The underside of a piezo stage is open for assembly, with 150 V wiring and a delicate probe inside. It needs a closure that service staff can take off.

Take the centre of the stage's mounting face as datum, Z up into the stage. The opening is a recess 110.4 x 43.4 mm with R3.5 corners, and its floor is at Z 2.4. M2 threads, 4.7 deep, start at that floor at (±40, ±17). The probe's holder begins at Z 2.6. The stage is bolted down on a flat plate at Z 0, so nothing may reach that level, screws included.

There is no load beyond handling. Clean air, wiped with isopropanol, 5 to 50 °C. Quantity: 150 a year.

A flat plate is enough, since the recess floor carries it around its screws. Stock 2 mm sheet lies from Z 0.4 to 2.4, so it stays 0.4 mm clear of the machine plate and 0.2 mm below the probe holder.

The screws have to stay above Z 0 too, so their heads are sunk. An M2 countersunk head is about 1.25 mm deep and fits within the 2 mm sheet. The countersinks are 4.5 mm across, and their rims keep 2.25 mm from the long edges.

The outline is 110 x 43 mm with R3.5 corners, 0.2 mm smaller than the recess on every side, so the cover drops in without fitting.

304 sheet stands wiping with isopropanol and needs no paint that could flake. Laser cutting needs no tool at this volume; the countersinks are drilled afterwards in a jig.

CAD program (build123d, mm):

```python
"""Cover. Z 0 is its outer face, which lies at Z 0.4 in the stage; Z points up into the stage."""

from build123d import *

CLEARANCE = {2: 2.4, 3: 3.4}
COUNTERSINK = 4.5
CORNER_R = 3.5  # as in the recess's corners
COVER_L, COVER_W, COVER_T = 110, 43, 2
COVER_HOLES = [(x, y) for x in (-40, 40) for y in (-17, 17)]
FLIP = Rot(180, 0, 0)


def from_below(places, z):
    return [Pos(x, y, z) * FLIP for x, y in places]


with BuildPart() as cover:
    with BuildSketch():
        RectangleRounded(COVER_L, COVER_W, CORNER_R)
    extrude(amount=COVER_T)
    with Locations(*from_below(COVER_HOLES, 0)):
        CounterSinkHole(CLEARANCE[2] / 2, COUNTERSINK / 2, counter_sink_angle=90)

result = cover.part
```
